This wall divides a desk's right-hand drawer bay from its knee recess and the cupboard behind. Heights are from the desk floor's upper face, depths from the case front.

- Floor below, and long rails above with undersides at 474: grooves 8.2 wide and 6 deep, over the bay-side half of the wall. The upper groove starts 8 back.
- Bay face: rails 16 thick, undersides at 165 and 328.
- Recess face: a frame tongue 8 thick, from 136 to 144 back, from the floor up to 435. Boards 16 thick, undersides at 220 and 420, start at 144. A drawer bearer 10 thick, underside at 426, runs from 19 to 125.
- All these enter 5.5 deep; the rails slide in from behind.
- A 6 mm back panel lies against the rear edge, 359 back, on 2.5 x 20 screws at 25, 145, 265 and 385.

It carries about 150 N downwards. The front edge shows, beside walnut drawer fronts. 100 a year.

Both faces take joints, so thickness is the first question. I use 16 mm walnut, glued up from strips with the grain upright, so that its height stays constant and the drawer openings with it. Trenches 6 deep leave 10. Where the upright frame groove crosses a rail trench on the other face, only 4 remains, but 150 N is little for the wood around it.

Top and bottom are rebated from the recess face, leaving tongues 8 thick and 5.5 long for the grooves in floor and rails. The upper tongue is cut away for the first 16, so the rail's front edge hides the joint.

The rail trenches start 8 behind the front and run out at the rear, which keeps the front edge whole and lets the rails slide in. The bearer's trench starts at 15, so the cutter's 4 mm corner lies clear of the bearer's end. Four pilots in the rear edge take the back's screws. The trenches, rebates and notch are router work, done from two faces.

The part in CadQuery (millimetres):

```python
"""Right inner side, lying flat: X is the height above the floor, Y the depth from the case front, and Z runs from the bay face to the recess face."""

import cadquery as cq

FIT = 0.2  # glue room in a joint
CUTTER_R = 4  # corners of trenches and notches
TOP_D = 380
OVERHANG = 15
T, BACK_T = 16, 6
KNEE_D = 125
LOW_H, MIDDLE_H, UPPER_H, APRON_H = 165, 147, 130, 38  # drawer openings
CASE_D = TOP_D - OVERHANG
INSIDE_D = CASE_D - BACK_T
SHORT_RAILS = [LOW_H, LOW_H + T + MIDDLE_H]  # undersides
LONG_RAIL = SHORT_RAILS[1] + T + UPPER_H
APRON = LONG_RAIL - APRON_H
TRENCH = 6
TRENCH_STOP = 8
TONGUE = 8
END_ROOM = 0.5  # left at a sawn end
HOUSED = TRENCH - END_ROOM
NOTCH = TRENCH_STOP + 2 * CUTTER_R
BEARER = 10
PILOT = 0.7
BACK_SCREW = (2.5, 20)
INNER_SCREWS = range(25, LONG_RAIL, 120)  # levels
FRONT_T = 19
FRAME_T = 19
SHELF, SHELF_Y = 220, KNEE_D + FRAME_T


def span(middle, width):
    return middle - width / 2, middle + width / 2


def recess(x, y, depth, face, radius=CUTTER_R):
    """A routed trench, rebate or pocket, down from the face."""
    return (
        cq.Workplane("XY", origin=(sum(x) / 2, sum(y) / 2, face - depth))
        .rect(x[1] - x[0], y[1] - y[0])
        .extrude(depth)
        .edges("|Z")
        .fillet(radius)
    )


def pilot_depth(screw, through):
    return screw[1] - through + 0.5


def trench(level, start, high=T):
    return (level, level + high + FIT), (start, CASE_D + 2 * CUTTER_R), TRENCH


BAY_CUTS = [trench(z, TRENCH_STOP) for z in SHORT_RAILS]
KNEE_CUTS = [((-TRENCH - 6, 0), (-6, INSIDE_D + 6), T - TONGUE), ((LONG_RAIL, LONG_RAIL + TRENCH + 6), (-6, INSIDE_D + 6), T - TONGUE),
             ((-12, LONG_RAIL + 12), span(SHELF_Y - TONGUE / 2, TONGUE + FIT), TRENCH),
             *(trench(z, SHELF_Y - TONGUE) for z in (SHELF, APRON - T)), trench(APRON - BEARER, FRONT_T - CUTTER_R, BEARER)]
INNER_NOTCH = ((LONG_RAIL, LONG_RAIL + 16), (-10, NOTCH), T)
INNER_PILOTS = [(x, T / 2) for x in INNER_SCREWS]


def back_pilots(places, y):
    """Pilot holes for the back's screws, in the edge at this y."""
    return (
        cq.Workplane("XZ", origin=(0, y, 0))
        .pushPoints(places)
        .circle(BACK_SCREW[0] * PILOT / 2)
        .extrude(pilot_depth(BACK_SCREW, BACK_T))
    )


side = cq.Workplane("XY", origin=(-HOUSED, 0, 0)).box(LONG_RAIL + 2 * HOUSED, INSIDE_D, T, centered=False)
for cut in (*KNEE_CUTS, INNER_NOTCH):
    side = side.cut(recess(*cut, T))
for cut in BAY_CUTS:
    side = side.cut(recess(*cut, TRENCH))
side = side.cut(back_pilots(INNER_PILOTS, INSIDE_D))

result = side
```
